Clear front for a bicycle light, IP44, fitted once by hand without screws or glue. It must survive knocks and stone chips.

Depths run back from the aluminium head's front face, which is 32 mm across:
- 0 to 3.1: seal bore of 29.8 mm, widened to 30.8 at the mouth by a taper 1.4 deep.
- 3.1 to 4.5: cone from 27.6 to 26.6 mm.
- Then a 26.6 mm bore, with a groove 27.6 mm across from 8 to 10. The floor is at 10.

The seal is an O-ring, 27 mm inside with a 1.5 mm cord, wanting about 20% squeeze. It slides onto your piece from the rear and must not be cut. A reflector, 23.7 mm across, stands inside; its front edge is 2 mm ahead of the head's face and is pushed forward by a soft ring. The piece may stand out by 6 mm. 30,000 a year.

Polycarbonate is clear, takes knocks and allows snap hooks. It is injection moulded in a polished tool, with slides behind the hooks.

The window is 2 mm thick and clamps the reflector's edge. It stands 4 mm out, 31.5 mm across, with a 2.5 mm rounded edge.

The skirt's 27.4 mm seat leaves the O-ring 1.2 mm to the head's bore, which gives the squeeze. A step 1.1 mm behind the head's face pushes the ring home. At the rear the skirt ends in a rounded 20° lead-in, so the ring slides up without meeting a square edge.

Four hooks, 1.1 mm thick and 4.7 mm long, catch the groove by 0.4 mm. They curve with the skirt, so their outer face, which snapping in stretches, lies 0.67 mm from the neutral axis. At an even thickness it would be strained once by 3 × 0.67 × 0.4 / 4.7² = 3.6% at the root. Polycarbonate takes about 4% once, but only at a rounded root: in a square corner with the skirt's end the hooks could crack. The skirt's end stands only 0.25 mm out from the hooks, too little for a plain 0.5 mm radius. So over their last millimetre the outer faces rise at 15° into the skirt's lead-in, from a foot rounded by 1 mm. The strain is now highest at that foot, 3.7 mm from the catch: 0.67 × 0.4 × 3.7 / (3.7³ / 3 + 12.7) = 3.4%. The 12.7 is the share of the thicker millimetre, which still bends but grows up to 1.9 times as stiff. The hooks' catches sit right at the groove's edge, and the soft ring behind the reflector holds them against it.

The model, in FreeCAD:

```python
"""Front cover.

Y = 0 is the head's front face and +Y points forward, so the brief's depths are negative here.
HEAD_L and SINK_TO alone are counted forward from the head's rear end.
"""

import math

import FreeCAD as App
import Part
from FreeCAD import Vector

PLAY = 0.2
EDGE = 0.2
HEAD_L = 44
GROOVE_W = 2
SINK_TO = 34
FRONT_ID, GLAND_D, GLAND_L = 26.6, 29.8, 3.1  # lamp chamber
HOOKS, HOOK_W, HOOK_T, BARB, BARB_L, CATCH_W = 4, 6, 1.1, 0.5, 1.5, 2  # snap hooks; CATCH_W is the width of their groove
COVER_D, COVER_L, COVER_ROUND = 31.5, 4, 2.5
COVER_T = 2
SKIRT_D = 27.4
SKIRT_L = 3.3
SKIRT_RAMP_H, SKIRT_RAMP_L, SKIRT_RAMP_R = 0.25, 0.7, 1  # a rounded 20 degree lead-in takes the O-ring onto the skirt
ROOT_H, ROOT_L, ROOT_IN, ROOT_R = 0.41, 1, 0.5, 1  # the hooks rise at 15 degrees into that lead-in, from a rounded foot
COVER_CATCH = SINK_TO + CATCH_W - HEAD_L
SKIRT_KNEE = SKIRT_RAMP_L - SKIRT_L


def turned(corners):
    """Solid turned about the Y axis from a profile of (x, y, rounding radius) corners."""
    points = [Vector(x, y, 0) for x, y, _ in corners]
    bends = []
    for i, (_, _, radius) in enumerate(corners):
        p = points[i]
        back = (points[i - 1] - p).normalize()
        ahead = (points[(i + 1) % len(points)] - p).normalize()
        half = back.getAngle(ahead) / 2
        trim = radius / math.tan(half)
        middle = p + (back + ahead).normalize() * (radius / math.sin(half) - radius)
        bends.append((p + back * trim, middle, p + ahead * trim))
    edges = []
    for i, (start, middle, end) in enumerate(bends):
        edges.append(Part.LineSegment(bends[i - 1][2], start).toShape())
        if corners[i][2]:
            edges.append(Part.Arc(start, middle, end).toShape())
    return Part.Face(Part.Wire(edges)).revolve(Vector(0, 0, 0), Vector(0, 1, 0), 360)


def snap_hooks(bore, root, catch):
    """Arms that run along a bore from y = root and catch in its groove at y = catch."""
    r, way = (bore - PLAY) / 2, 1 if catch > root else -1
    tip = catch + way * BARB_L
    ring = turned([
        (r - HOOK_T + 0.1, tip, 0), (r, tip, 0), (r + BARB, catch + way * 0.3, 0), (r + BARB, catch, 0), (r, catch, 0),
        (r, root + way * ROOT_L, ROOT_R), (r + ROOT_H, root - way * ROOT_IN, 0), (r - HOOK_T, root, 0),
    ])
    wide = HOOK_W / 2
    narrow = wide - (SKIRT_KNEE - tip) * math.tan(math.radians(3))
    outline = Part.makePolygon([
        Vector(-bore, SKIRT_KNEE, -wide),  # the hooks' roots reach into the skirt
        Vector(-bore, SKIRT_KNEE, wide),
        Vector(-bore, tip, narrow),
        Vector(-bore, tip, -narrow),
        Vector(-bore, SKIRT_KNEE, -wide),
    ])
    bar = Part.Face(outline).extrude(Vector(2 * bore, 0, 0))  # each bar spans two opposite hooks
    bars = [bar.rotated(Vector(0, 0, 0), Vector(0, 1, 0), i * 360 / HOOKS) for i in range(HOOKS // 2)]
    return ring.common(bars[0].multiFuse(bars[1:]))


r, inside, depth = COVER_D / 2, (FRONT_ID - PLAY) / 2 - HOOK_T, COVER_L - COVER_T
step_r, step_y = (GLAND_D - PLAY) / 2, GROOVE_W - GLAND_L  # the step pushes the O-ring past the taper in the head's mouth
nose, knee = (SKIRT_D / 2 - SKIRT_RAMP_H, -SKIRT_L), (SKIRT_D / 2, SKIRT_KNEE)
cover = turned([
    (r, PLAY, 0), (r - 0.2, COVER_L, COVER_ROUND), (0, COVER_L, 0), (0, depth, 0),
    (inside - 0.05, depth, 0.5), (inside, -SKIRT_L, 0), (*nose, EDGE), (*knee, SKIRT_RAMP_R),
    (SKIRT_D / 2, step_y, 0), (step_r - 0.05, step_y, 0), (step_r, PLAY, 0),
])
cover = cover.fuse(snap_hooks(FRONT_ID, -SKIRT_L, COVER_CATCH)).removeSplitter()

result = cover
Part.show(result)
```
